A leg of a wearable chair ends in a 25 × 25 × 2 mm square aluminium tube, cut square, and this part joins a bought swivel foot to it. Take the centre of the tube's end as datum, x forward and z up the tube. The foot's ball lies at x 10, z −37; its M10 stud leans back 24° from the tube's axis, and its lock nut bears on the part 22 mm from the ball, with 12 mm of thread beyond. A 6 mm pin across the tube at x 5, z 16 tows the leg from the wearer's shoe; it has clearance in the tube, so this part alone must hold it. The towing link's walls swing past on both sides, 26 mm apart. The foot pushes with up to 1.2 kN, anywhere from along the tube's axis to 28° behind it. It is wiped with disinfectant daily. We need 200 a year.

The load is compression with bending, so I let a 25 mm square shoulder stand on the tube's end. Spread evenly, 1,200 N on 184 mm² of tube would be under 7 MPa, but the ball lies 10 mm ahead of the axis, so a push along the tube lands mostly on the front wall: if its 25 × 2 mm took it all, that would be 24 MPa. At 28° the push crosses the tube's end 9.7 mm behind the axis, and loads the back wall no harder. 6061-T6 yields at 240 MPa or more, and is ample. At 200 a year I mill the block from its side, turn it over, then cut the spigot and make both threads in a jig. Anodising suits the wiping.

Below the shoulder the block ends in a 16.5 mm flat, square to the stud, for the lock nut. The M10 thread is 14.5 mm deep, so the stud's 12 mm never bottoms.

The spigot is 20.4 mm square and 30 mm long in a 21 mm bore. It sits 0.3 mm behind centre, flat against the tube's back wall, where an M4 screw at z 22 clamps it; a centred spigot would make that screw pull the wall in. The pin's bore is 6 mm straight across. The shoulder is no wider than the tube, which leaves the link 0.5 mm on each side.

The model, in build123d:

```python
"""Foot block."""

import math
from build123d import *

SHANK_LEAN = 18
STUD_LEAN = -6  # it leans back in the high perch, so that the pad still lies flat under the lowest seat
STUD_SEAT = 22
BAR = 25
BAR_WALL = 2
BALL_IN_BAR = (10, -37)
ROOT_PIN = (5, 16)
BLOCK_SCREW_Z, FOOT_SPIGOT, FOOT_SPIGOT_L = 22, 20.4, 30
FOOT_SPIGOT_X = FOOT_SPIGOT / 2 + BAR_WALL - BAR / 2  # it lies against the back wall, where its screw clamps it
PIN_HOLE = 6
LEAD = 0.5
SPIGOT_R = 2


def sin(a):
    return math.sin(math.radians(a))


def cos(a):
    return math.cos(math.radians(a))


def bearing(a, b):
    return math.degrees(math.atan2(b[1] - a[1], b[0] - a[0]))


def belted(*wheels):
    """The face inside an outline that runs anticlockwise round circles (x, y, r); r < 0 is a hollow, none a sharp corner."""
    wheels = [(*w, 0)[:3] for w in wheels]
    ways = [bearing(a, b) + math.degrees(math.asin((a[2] - b[2]) / math.dist(a[:2], b[:2]))) for a, b in zip(wheels, wheels[1:] + wheels[:1])]
    on = lambda w, way: Vector(w[0] + w[2] * sin(way), w[1] - w[2] * cos(way))
    edges = []
    for k, w in enumerate(wheels):
        if w[2]:
            turn = (ways[k] - ways[k - 1]) % math.copysign(360, w[2])
            edges.append(Edge.make_three_point_arc(on(w, ways[k - 1]), on(w, ways[k] - turn / 2), on(w, ways[k])))
        edges.append(Edge.make_line(on(w, ways[k]), on(wheels[(k + 1) % len(wheels)], ways[k])))
    return Face(Wire(edges))


def rounded(*corners):
    """The face inside anticlockwise corners (x, y), each rounded by its third number."""
    wheels = []
    for a, b, c in zip(corners[-1:] + corners[:-1], corners, corners[1:] + corners[:1]):
        turn = (bearing(b, c) - bearing(a, b) + 180) % 360 - 180
        r, way = math.copysign((*b, 0)[2], turn), bearing(a, b) + turn / 2 + 90
        wheels.append((b[0] + r / cos(turn / 2) * cos(way), b[1] + r / cos(turn / 2) * sin(way), r))
    return belted(*wheels)


def turned(*profile):
    """The half section (r, z) of a round piece, ready to revolve about z."""
    return Plane.XZ * rounded(*profile)


def cross_holes(d, *spots):
    """Holes along y at (x, z)."""
    return [Solid.make_cylinder(d / 2, 400, Plane((x, -200, z), z_dir=(0, 1, 0))) for x, z in spots]


def blind_hole(mouth, way, d, deep, drill, drilled):
    """A tapped hole: the thread at its major diameter, then the drill's hole and point."""
    section = turned((0, 0), (d / 2, 0), (d / 2, deep), (drill / 2, deep), (drill / 2, drilled), (0, drilled + 0.3 * drill))
    return Plane(mouth, z_dir=way) * Solid.revolve(section, 360, Axis.Z)


STUD_AXIS = Pos(BALL_IN_BAR[0], 0, BALL_IN_BAR[1]) * Rot(0, STUD_LEAN - SHANK_LEAN, 0)
STUD_HOLE = ((STUD_AXIS * Pos(0, 0, STUD_SEAT)).position, Plane(STUD_AXIS).z_dir, 10, 14.5, 8.5, 17.5)
BLOCK_SCREW_HOLE = ((BAR_WALL - BAR / 2, 0, BLOCK_SCREW_Z), (1, 0, 0), 4, 9.5, 3.3, 11)

seat = [(STUD_AXIS * Pos(x, 0, STUD_SEAT)).position for x in (-9, 9)]
with BuildPart() as block:
    with BuildSketch(Plane.XZ):
        add(rounded((-BAR / 2, 0), (-BAR / 2, -5, 3), *((p.X, p.Z, 1) for p in seat), (BAR / 2, -3, 3), (BAR / 2, 0)))
    extrude(amount=BAR / 2, both=True)
    with BuildSketch():
        with Locations((FOOT_SPIGOT_X, 0)):
            RectangleRounded(FOOT_SPIGOT, FOOT_SPIGOT, SPIGOT_R)
    extrude(amount=FOOT_SPIGOT_L)
    chamfer(block.edges().group_by(Axis.Z)[-1], LEAD)
    add([*cross_holes(PIN_HOLE, ROOT_PIN), blind_hole(*STUD_HOLE), blind_hole(*BLOCK_SCREW_HOLE)], mode=Mode.SUBTRACT)

result = block.part
```
